Each end of a reception robot's shoulder beam needs a wall that carries the arm's bearing housing. All sizes are from the shoulder axis, x to the rear and y up.

The beam is a channel of 4 mm aluminium 5052, open to the rear. Its outside runs from x = -41 to 47 and from y = -61 to 67, with 8 mm outer radii at its two front bends.

The housing comes from inside. It has a 41 mm pilot on the axis and four M4 threads on a 52 mm circle, at 45° to the axes. A side cover is held by two M4 screws at x = -21 and x = 17, both at y = -46.

The arm's drive gives up to 24 N m about the axis, and the arm's overhang adds 10 N m of bending. Indoors; 200 pieces a year.

The wall has two jobs: it passes the arm's load into the channel, and it ties the channel's web and both flanges together, so that the end keeps its shape. So it fills the whole 88 x 128 mm outline instead of being a small flange round the housing. It doesn't close the section against twist: between its ends the channel stays open to the rear, and is only as stiff as an open section. Its front corners follow the 8 mm bends, which gives the weld an even edge.

It is laser cut from 4 mm 5052-H32, the same alloy and thickness as the channel, so both sides of the weld heat alike.

Four screws on the 52 mm circle share the torque: 24,000/26/4 = 231 N each. Even without friction under the heads, that is 231/(4 x 4) = 14 MPa on the edge of a hole.

The 41.4 mm bore centres the housing on its pilot. The screw holes are 4.5 mm, so they don't fight it.

CAD program (build123d, mm):

```python
"""Beam end. Its origin is on the shoulder axis; y points up."""

import math
from build123d import *

BEAM_T = 4
BEAM_X = 22
BEAM_LOW = 1232
BEAM_TOP = 1360
BEAM_DEEP = 88
YOKE_POSTS = [(42, 1247), (80, 1247)]  # x, z
HOUSING_CIRCLE = 52
PILOT_D = 41
SHOULDER_X = 63
SHOULDER_Z = 1293
CLEAR = {2.2: 2.5, 2.9: 3.2, 3: 3.4, 4: 4.5, 5: 5.5, 6: 6.6}  # holes for screws
HIGH = (Align.CENTER, Align.CENTER, Align.MAX)


def sin(a):
    return math.sin(math.radians(a))


def cos(a):
    return math.cos(math.radians(a))


def tan(a):
    return math.tan(math.radians(a))


def ring(circle, count, first=45):
    return [(circle / 2 * cos(first + k * 360 / count), circle / 2 * sin(first + k * 360 / count)) for k in range(count)]


def rounded(corners, inset=0.0, closed=True):
    """Lines and arcs through corners (x, y, radius), moved to the right of their way by inset."""
    spots = [Vector(c[0], c[1]) for c in corners]
    count, edges, stations = len(spots), [], []
    for k, spot in enumerate(spots):
        come, go = (spot - spots[k - 1]).normalized(), (spots[(k + 1) % count] - spot).normalized()
        if not closed:
            come, go = (go if k == 0 else come), (come if k == count - 1 else go)
        turn = math.atan2(come.cross(go).Z, come.dot(go))
        right = (Vector(come.Y, -come.X) + Vector(go.Y, -go.X)).normalized()
        spot += right * (inset / math.cos(turn / 2))
        r = max(corners[k][2] + inset * math.copysign(1, turn), 0.5) if len(corners[k]) > 2 and corners[k][2] and abs(turn) > 1e-9 else 0
        reach, sag = r * math.tan(abs(turn) / 2), r / math.cos(turn / 2) - r
        stations.append((spot - come * reach, spot - right * math.copysign(sag, turn), spot + go * reach))
    for k, (start, middle, end) in enumerate(stations):
        if (end - start).length > 1e-6:
            edges.append(Edge.make_three_point_arc(start, middle, end))
        if (closed or k < count - 1) and (stations[(k + 1) % count][0] - end).length > 1e-6:
            edges.append(Edge.make_line(end, stations[(k + 1) % count][0]))
    return edges


def outline(corners, inset=0.0):
    """A face with rounded corners. Listed clockwise, inset makes it smaller."""
    face = Face(Wire(rounded(corners, inset)))
    return face if face.normal_at().Z > 0 else -face


def holes(place, spots, d, depth, tip=False):
    """Holes from the plane of place, down its z; tip leaves a drill's point."""
    with Locations(place), Locations(*spots):
        Cylinder(d / 2, depth, align=HIGH, mode=Mode.SUBTRACT)
    if tip:
        with Locations(place * Pos(0, 0, -depth)), Locations(*spots):
            Cone(0, d / 2, d / 2 / tan(59), align=HIGH, mode=Mode.SUBTRACT)


def unit_holes(place):
    """The holes for a bearing housing in a wall of the beam; place lies on a face of the wall."""
    holes(place, [(0, 0)], PILOT_D + 0.4, BEAM_T)
    holes(place, ring(HOUSING_CIRCLE, 4), CLEAR[4], BEAM_T)


x0, x1, y0, y1 = BEAM_X - SHOULDER_X, BEAM_X + BEAM_DEEP - SHOULDER_X, BEAM_LOW - SHOULDER_Z, BEAM_TOP - SHOULDER_Z
with BuildPart() as part:
    extrude(outline([(x0, y0, 2 * BEAM_T), (x0, y1, 2 * BEAM_T), (x1, y1, 2), (x1, y0, 2)]), BEAM_T)
    unit_holes(Pos(0, 0, BEAM_T))
    holes(Pos(0, 0, BEAM_T), [(x - SHOULDER_X, z - SHOULDER_Z) for x, z in YOKE_POSTS], CLEAR[4], BEAM_T)

result = part.part
```
